- Foot of a benchtop mortising machine. It carries columns, table and fence, and bolts to a wooden bench.
- Datum: chisel axis x = y = 0, bench z = 0, user at +x.
- Columns: 30 mm, at x −161, y ±38, shoulders at z 48. Spigots 25 x 23 mm are tapped M10 from below. The +y column has a 6 mm pin, 4 mm below its shoulder, reaching 17 mm from its axis towards +y; it must set the column's angle.
- Table: underside z 48, x −92 to 60; M6 screws from above at x −16, y ±62.
- Fence bar: 24.95 mm, sliding along x at y 0, z 86, locked by an M10 stud from above at x −161. An adjusting screw along x, at z 56, needs a face to stop on.
- Gas spring stud: M8 x 11, pointing −y, seat at x −166, y −65, z 25; 350 N.
- Loads: 1,500 N down on the table at the chisel axis; 242 Nm bending the column pair.
- Dusty workshop; 3,000 a year.

The base closes the force loop between table and columns, so the iron belongs at the column seats. I make it a grey-iron sand casting, open underneath, with 5 mm walls and draft, painted outside its machined faces.

Both seats are solid blocks. Each has a 25 mm bore, 24 mm deep, over a 12 mm floor that takes the M10 screw from below. A slot beside the +y bore receives the pin and sets that column's angle.

Under the table the 5 mm top is stiffened by ribs 6 mm thick. Bosses on the ribs take the M6 threads. Two more bosses reach down to the bench, so the 9 mm bolt holes clamp solid iron instead of bending the top.

A post rises between the columns, with its top rounded about the fence bar. Its 25 mm bore guides the bar over about 43 mm. The lock's thread enters from above, and the post's rear face stops the adjusting screw.

CAD program (FreeCAD, mm):

```python
"""Base."""

import math
import FreeCAD as App
import Part
from FreeCAD import Vector

DRAFT = 1.5
WALL = 5
BLEND = 3
STOCK = 2.5
PLAY = 0.05  # widens the slot for the column's pin
PITCH = {4: 0.7, 5: 0.8, 6: 1, 8: 1.25, 10: 1.5}  # ISO coarse threads
BASE_REAR, BASE_KNEE, BASE_FRONT, BASE_TAIL, BASE_HALF = -192, -95, 69, 66, 96
BASE_H, DECK_H, BASE_SLOPE, LIP, LIP_H, ARCH_H = 48, 42, 11, 3, 6, 7
SIDE_ARCHES, FRONT_ARCH = ((-171, -112), (-67, 26)), 60
POST_REAR, POST_FRONT, POST_HALF, POST_H, POST_ROOT, POST_TOP_R = -183, -137, 20, 113, 28, 26.5
SEAT_EDGE, SEAT_FLOOR, SEAT_UNDER, RIB_H, RIB_T = 22, 24, 12, 20, 6  # column seats and ribs
STUD_TAP = 13  # the lower ball stud's thread ends outside the column's seat
BENCH_HOLES = [(-107, -55), (-107, 55)]
TABLE_X = -16
TABLE_HOLES = [(TABLE_X, -62), (TABLE_X, 62)]
COLUMN_X = -161
COLUMN_Y = 38
COLUMNS = [(COLUMN_X, -COLUMN_Y), (COLUMN_X, COLUMN_Y)]
SPIGOT_D = 25
PEG_D = 6
PEG_TIP = 17
PEG_SLOT = 7.5
STUD_Y = 65
GAS_X = -166
GAS_LOW = 25
BAR_Z = 86
BAR_D = 25
LOCK_D = 10


def rods(points, z, d, length):
    return [Part.makeCylinder(d / 2, length, Vector(x, y, z)) for x, y in points]


def cone(at, way, d0, d1, length):
    return Part.makeCone(d0 / 2, d1 / 2, length, Vector(*at), Vector(*way))


def block(x0, x1, y0, y1, z0, z1):
    corner = Vector(min(x0, x1), min(y0, y1), min(z0, z1))
    return Part.makeBox(abs(x1 - x0), abs(y1 - y0), abs(z1 - z0), corner)


def prism(points, way):
    return Part.Face(Part.makePolygon(points + points[:1])).extrude(way)


def tapered_block(x0, x1, y0, y1, z, height, taper):
    """A block that narrows from z towards z + height."""
    plans = []
    for h in (0, height):
        i = abs(h) * math.tan(math.radians(taper))
        corners = [(x0 + i, y0 + i), (x1 - i, y0 + i), (x1 - i, y1 - i), (x0 + i, y1 - i)]
        points = [Vector(x, y, z + h) for x, y in corners]
        plans.append(Part.makePolygon(points + points[:1]))
    return Part.makeLoft(plans, True, True)


def rounded_plan(x0, x1, half, r, z):
    centres = [(x1 - r, half - r), (x0 + r, half - r), (x0 + r, r - half), (x1 - r, r - half)]
    arcs = [
        Part.makeCircle(r, Vector(x, y, z), Vector(0, 0, 1), 90 * i, 90 * (i + 1))
        for i, (x, y) in enumerate(centres)
    ]
    edges = []
    for arc, following in zip(arcs, arcs[1:] + arcs[:1]):
        edges += [arc, Part.makeLine(arc.Vertexes[-1].Point, following.Vertexes[0].Point)]
    return Part.Wire(edges)


def rounded_post(x0, x1, half, r, z, height, taper):
    i = height * math.tan(math.radians(taper))
    plans = [rounded_plan(x0, x1, half, r, z), rounded_plan(x0 + i, x1 - i, half - i, r - i, z + height)]
    return Part.makeLoft(plans, True, True)


def pilot_depth(d, depth):
    return depth + 3 * PITCH[d]


def skirt_plan(inset, z):
    slope = (BASE_HALF - BASE_TAIL) / (BASE_KNEE - BASE_REAR)
    slant = math.hypot(1, slope)
    side = [
        (BASE_REAR + inset, BASE_TAIL + inset * (slope - slant)),
        (BASE_KNEE + inset * (slant - 1) / slope, BASE_HALF - inset),
        (BASE_FRONT - inset, BASE_HALF - inset),
    ]
    points = [Vector(x, -y, z) for x, y in side] + [Vector(x, y, z) for x, y in side[::-1]]
    return Part.makePolygon(points + points[:1])


def skirt(inset, height, slope, radius):
    top_inset = inset + height * math.tan(math.radians(slope))
    body = Part.makeLoft([skirt_plan(inset, 0), skirt_plan(top_inset, height)], True, True)
    return body.makeFillet(radius, [e for e in body.Edges if e.BoundBox.ZLength > 1])


def arches(grow):
    """The arches between the feet, grown by the height of the lip."""

    def shape(a, b):
        return [
            (a - grow / 2, 0),
            (a - grow / 2 + ARCH_H + grow, ARCH_H + grow),
            (b + grow / 2 - ARCH_H - grow, ARCH_H + grow),
            (b + grow / 2, 0),
        ]

    front = prism([Vector(BASE_FRONT - 20, y, z) for y, z in shape(-FRONT_ARCH, FRONT_ARCH)], Vector(40, 0, 0))
    sides = [
        prism([Vector(x, -BASE_HALF - 5, z) for x, z in shape(*arch)], Vector(0, 2 * (BASE_HALF + 5), 0))
        for arch in SIDE_ARCHES
    ]
    return front.multiFuse(sides).removeSplitter()


def base_core():
    # ribs and bosses underneath
    hollow = skirt(LIP + WALL, BASE_H - WALL, BASE_SLOPE, 4)
    hollow = hollow.cut(block(BASE_REAR, BASE_KNEE + WALL, -BASE_HALF, BASE_HALF, DECK_H - WALL, BASE_H))
    hollow = hollow.cut(
        tapered_block(BASE_REAR, COLUMN_X + 19, -BASE_HALF, BASE_HALF, BASE_H, SEAT_UNDER - 2 - BASE_H, 2)
    )
    cross_rib = tapered_block(
        TABLE_X - RIB_T / 2, TABLE_X + RIB_T / 2, -BASE_HALF, BASE_HALF, BASE_H, -RIB_H, 2
    )
    long_ribs = [
        tapered_block(COLUMN_X, BASE_FRONT, y - RIB_T / 2, y + RIB_T / 2, BASE_H, -RIB_H, 2)
        for y in (-COLUMN_Y, COLUMN_Y)
    ]
    hollow = hollow.cut(cross_rib.multiFuse(long_ribs).removeSplitter()).removeSplitter()
    hollow = hollow.makeFillet(
        BLEND,
        [
            e
            for e in hollow.Edges
            if e.BoundBox.ZMin > DECK_H - WALL - 1 and abs(e.CenterOfMass.x - BASE_KNEE - WALL) > 0.1
        ],
    )
    for x, y in TABLE_HOLES:
        hollow = hollow.cut(cone((x, y, BASE_H), (0, 0, -1), 18, 16, RIB_H))
    for x, y in BENCH_HOLES:
        hollow = hollow.cut(cone((x, y, BASE_H), (0, 0, -1), 19.5, 17, BASE_H))  # stands on the bench
    hollow = hollow.fuse(
        rounded_post(
            BASE_REAR + 17, COLUMN_X + 26, SEAT_EDGE - 3, 5, SEAT_UNDER - 3, DECK_H - WALL - SEAT_UNDER + 3, 3
        )
    ).removeSplitter()
    return hollow.fuse(arches(0)).removeSplitter()


def base_outside():
    lip = (
        block(BASE_REAR, BASE_FRONT, -BASE_HALF, BASE_HALF, 0, LIP_H)
        .fuse(arches(LIP_H))
        .removeSplitter()
        .common(skirt(0, ARCH_H + LIP_H + 1, 3, 8))
    )

    left, right = Vector(BASE_REAR, -POST_TOP_R, BAR_Z), Vector(BASE_REAR, POST_TOP_R, BAR_Z)
    top = Part.Arc(left, Vector(BASE_REAR, 0, BAR_Z + POST_TOP_R), right).toShape()
    sides = Part.makePolygon(
        [right, Vector(BASE_REAR, POST_TOP_R, 0), Vector(BASE_REAR, -POST_TOP_R, 0), left]
    )
    post_side = Part.Face(Part.Wire([top] + sides.Edges)).extrude(Vector(-BASE_REAR, 0, 0))
    post = rounded_post(
        POST_REAR, POST_FRONT, POST_HALF, 4, POST_ROOT, POST_H - POST_ROOT, DRAFT
    ).common(post_side)

    deck = prism(
        [
            Vector(POST_FRONT + 1, -BASE_HALF, DECK_H),
            Vector(BASE_KNEE - 1, -BASE_HALF, DECK_H),
            Vector(BASE_KNEE + 1, -BASE_HALF, BASE_H + 4),
            Vector(POST_FRONT - 3, -BASE_HALF, BASE_H + 4),
        ],
        Vector(0, 2 * BASE_HALF, 0),
    )
    deck = deck.makeFillet(
        BLEND, [e for e in deck.Edges if e.BoundBox.YLength > 1 and e.CenterOfMass.z < DECK_H + 1]
    )
    # boss for the gas spring's stud
    boss = cone((GAS_X, 12 - STUD_Y - STOCK, LIP_H), (0, 0, 1), 27, 23, GAS_LOW + 3)
    body = skirt(LIP, BASE_H + STOCK, BASE_SLOPE, 6).cut(deck)
    for part in (lip, post, boss):
        body = body.fuse(part).removeSplitter()
    return body


base = base_outside().cut(base_core())
base = base.cut(block(BASE_KNEE - 5, BASE_FRONT, -BASE_HALF, BASE_HALF, BASE_H, POST_H))
for x, y in COLUMNS:
    base = base.cut(block(BASE_REAR, POST_FRONT + 5, SEAT_EDGE * y / COLUMN_Y, 2 * y, BASE_H, POST_H))
base = (
    base.cut(rods(COLUMNS, SEAT_FLOOR, SPIGOT_D, BASE_H))
    .cut(rods(COLUMNS, 0, 11, BASE_H))
    .cut(rods(COLUMNS, 0, 18, SEAT_UNDER))
)
peg_r = (PEG_D + PLAY) / 2
peg_end = COLUMN_Y + PEG_TIP
left, right = Vector(COLUMN_X - peg_r, peg_end, BASE_H), Vector(COLUMN_X + peg_r, peg_end, BASE_H)
tip = Part.Arc(left, Vector(COLUMN_X, peg_end + peg_r, BASE_H), right).toShape()
sides = Part.makePolygon(
    [right, Vector(COLUMN_X + peg_r, COLUMN_Y, BASE_H), Vector(COLUMN_X - peg_r, COLUMN_Y, BASE_H), left]
)
base = base.cut(Part.Face(Part.Wire([tip] + sides.Edges)).extrude(Vector(0, 0, -PEG_SLOT)))
for holes, d in ((BENCH_HOLES, 9), (TABLE_HOLES, 6)):
    base = base.cut(rods(holes, 0, d, POST_H))
base = base.cut(Part.makeCylinder(BAR_D / 2, 70, Vector(BASE_REAR + 70, 0, BAR_Z), Vector(-1, 0, 0)))
base = base.cut(rods([(COLUMN_X, 0)], BAR_Z, LOCK_D, 40))

# The gas spring stud's thread, with its tap-drill hole and the drill's point, which break into the column's seat: clear the burr there.
stud = Vector(GAS_X, -STUD_Y, GAS_LOW)
inward = Vector(0, 1, 0)
core = round(8 - PITCH[8], 1)
base = (
    base.cut(Part.makeCylinder(16 / 2, 10, stud, Vector(0, -1, 0)))
    .cut(Part.makeCylinder(8 / 2, STUD_TAP, stud, inward))
    .cut(Part.makeCylinder(core / 2, pilot_depth(8, STUD_TAP), stud, inward))
    .cut(cone((GAS_X, -STUD_Y + pilot_depth(8, STUD_TAP), GAS_LOW), (0, 1, 0), core, 0, 0.3 * core))
)

result = base.removeSplitter()
Part.show(result)
```
